Two hundred of these are needed a year to enclose the underside of a petrol engine on an unmanned aeroplane, from the firewall's front face forward to a nose bowl 175 mm ahead, and up to the thrust line, where a removable top panel begins. The body is about 281 mm wide and 94 mm deep below the thrust line at the bowl, and 290 by 138 mm at the firewall. Two 18 mm exhaust stacks pass down 65 mm either side of the centre, 81 and 95 mm ahead of the firewall, and a steered nose leg passes on the centre about 31 mm ahead; the part goes on from the front after all of these are fitted, lets the cooling air out, and bears petrol, engine heat and about 35 N of air load. Before that it is bonded to the bowl, over a hoop that laps the seam from inside, and along each top edge to an inner rail, whose foot is then screwed to a lug on the firewall.

Petrol and heat rule out ASA, so I use PPSU. One vacuum-formed shell of 1.5 mm covers the whole underside. It is widest along its top edge, so it lifts straight off the plug.

The main choice is the outlet. It is 176 mm wide, begins 125 mm ahead of the firewall and runs out through the rear edge. Being open behind, it lets the cowl slide aft past stacks and nose leg. A closed hole would have to be threaded over them from below.

The outlet leaves 14 mm beside each stack and 21 mm ahead of the front one, and it is also the way out for the cooling air. Its front corners are rounded to 14 mm. The rear edge stops 0.2 mm short of the firewall's front face, so the cowl comes off freely.

The model, in CadQuery:

```python
"""Lower cowl. x runs across, y aft and z up, from an origin on the centre plane, 255 ahead of the firewall's front face and 382 below the thrust line."""

import math
import cadquery as cq

WALL = 1.5
SEAM = 0.09  # each skin stops this short of a bonded butt seam
GAP = 0.4  # round panels that come off
THRUST_Z = 382
BOWL_Y = 80
FIREWALL_Y = 255
BODY_ROWS = [
    (-8, 55, 437, 327, 382, 2, 2, 2, 2),
    (0, 58, 440, 324, 382, 2, 2, 2, 2),
    (9, 65, 442, 321, 382, 2.05, 2.05, 2.05, 2.05),
    (20, 86, 444, 317, 382, 2.3, 2.2, 2.3, 2.2),
    (33, 110, 447, 311, 382, 2.8, 2.6, 2.7, 2.5),
    (46, 126, 451, 305, 382, 3.2, 2.9, 3, 2.7),
    (62, 136, 455, 297, 382, 3.5, 3.1, 3.2, 2.9),
    (84, 141, 460, 287, 382, 3.7, 3.1, 3.3, 2.9),
    (160, 144, 475, 262, 382, 4, 2.8, 3.5, 2.8),
    (255, 145, 491, 244, 382, 4.4, 2.5, 3.7, 2.8),
    (350, 146, 511, 238, 382, 6.5, 2.2, 3.8, 2.8),
    (450, 146, 529, 238, 382, 9, 2, 3.8, 2.8),
    (550, 145, 534, 241, 380, 10, 2, 3.8, 2.8),
    (650, 142, 526, 246, 377, 8.5, 2, 3.7, 2.8),
    (750, 135, 510, 253, 373, 6, 2, 3.5, 2.7),
    (850, 125, 489, 261, 369, 3.8, 2, 3.1, 2.5),
    (950, 111, 468, 269, 364, 2.6, 2, 2.7, 2.3),
    (1058, 96, 447, 276, 360, 2.1, 2, 2.4, 2.2),
    (1110, 88, 439, 279, 358, 2.05, 2, 2.4, 2.2),
]
SEAM_DRAFT = (0.6, 22)  # the flat sides, top and belly fall away so much over so far from their parting lines
OUTLET_HALF, OUTLET_Y = 88, 130  # exhaust and cooling outlet under the cowl


def sin(degrees):
    return math.sin(math.radians(degrees))


def cos(degrees):
    return math.cos(math.radians(degrees))


def mix(a, b, share):
    return a + (b - a) * share


def ease(value, start, end):
    t = min(max((value - start) / (end - start), 0), 1)
    return t * t * (3 - 2 * t)


def fair(rows, knots):
    """A function that runs smoothly through the rows, which stand at the knots."""
    steps = [b - a for a, b in zip(knots, knots[1:])]
    rates = [[(v - u) / h for u, v in zip(a, b)] for a, b, h in zip(rows, rows[1:], steps)]
    inner = [[(p * k + q * h) / (h + k) if p * q else 0 for p, q in zip(a, b)] for a, b, h, k in zip(rates, rates[1:], steps, steps[1:])]
    slopes = [rates[0], *inner, rates[-1]]

    def row(s):
        k = min(max(sum(knot <= s for knot in knots) - 1, 0), len(steps) - 1)
        t, h = (s - knots[k]) / steps[k], steps[k]
        return [(1 + 2 * t) * (1 - t) ** 2 * a + t * (1 - t) ** 2 * h * p + t * t * (3 - 2 * t) * b + t * t * (t - 1) * h * q
                for a, b, p, q in zip(rows[k], rows[k + 1], slopes[k], slopes[k + 1])]
    return row


def oval(angle, above, below):
    """Across and up, -1 to 1, on a section that is fuller than an ellipse; the angle runs from the top."""
    across, up = sin(angle), cos(angle)
    side, crown = above if up > 0 else below
    r = 1.2
    for _ in range(12):
        p, q = abs(r * up) ** side, abs(r * across) ** crown
        r -= r * (p + q - 1) / (side * p + crown * q)
    return r * across, r * up


BODY_KNOTS = [0]
for a, b in zip(BODY_ROWS, BODY_ROWS[1:]):
    BODY_KNOTS.append(BODY_KNOTS[-1] + math.hypot(b[0] - a[0], b[1] - a[1]))
body_row = fair(BODY_ROWS, BODY_KNOTS)


def body_point(s, angle):
    y, half, top, bottom, mid, *full = body_row(s)
    across, up = oval(angle, full[:2], full[2:])
    high, draft = top - mid if up > 0 else mid - bottom, SEAM_DRAFT[0] * ease(y, 20, 70) * (1 - ease(y, 850, 1020))
    return cq.Vector(across * (half - draft * math.tanh(abs(up) * high / SEAM_DRAFT[1])), y, mid + up * (high - draft * math.tanh(abs(across) * half / SEAM_DRAFT[1])))


def outward(point, s, angle):
    along, around = point(s + 0.5, angle) - point(s - 0.5, angle), point(s, angle + 0.2) - point(s, angle - 0.2)
    return around.cross(along).normalized()


def hull(point, start, end, count, inset, step=5.625):
    """The solid through evenly spaced sections of a surface, moved inward along its normal by inset."""
    wires, steps = [], round(360 / step)
    for i in range(count):
        s, points = mix(start, end, i / (count - 1)), []
        axis = (point(s, 0) - point(s, 180)).cross(cq.Vector(1, 0, 0)).normalized()
        for k in range(steps):
            angle = -180 + k * step
            way = outward(point, s, angle)
            if i in (0, count - 1):  # the end sections stay flat
                way -= axis * way.dot(axis)
            points.append(point(s, angle) - way * inset)
        edge = cq.Edge.makeSpline(points, periodic=True, parameters=list(range(steps + 1)))
        wires.append(cq.Wire.assembleEdges([edge]))
    return cq.Solid.makeLoft(wires)


def cowl_body(inset=0.0):
    return cq.Workplane(obj=hull(body_point, 0, BODY_KNOTS[9] + 25, 44, inset))


def cowl_outlet():
    return (
        cq.Workplane("XY", origin=(0, OUTLET_Y + 80, 0))
        .rect(2 * OUTLET_HALF, 160)
        .extrude(THRUST_Z)
        .edges("|Z")
        .fillet(14)
    )


def cowl_shell(front, height):
    block = cq.Workplane("XY", origin=(0, front, 0)).box(
        400, FIREWALL_Y - GAP / 2 - front, height, centered=(True, False, False)
    )
    return cowl_body().intersect(block, clean=True).cut(cowl_body(WALL))


result = cowl_shell(BOWL_Y + SEAM, THRUST_Z - GAP / 2).cut(cowl_outlet())
```
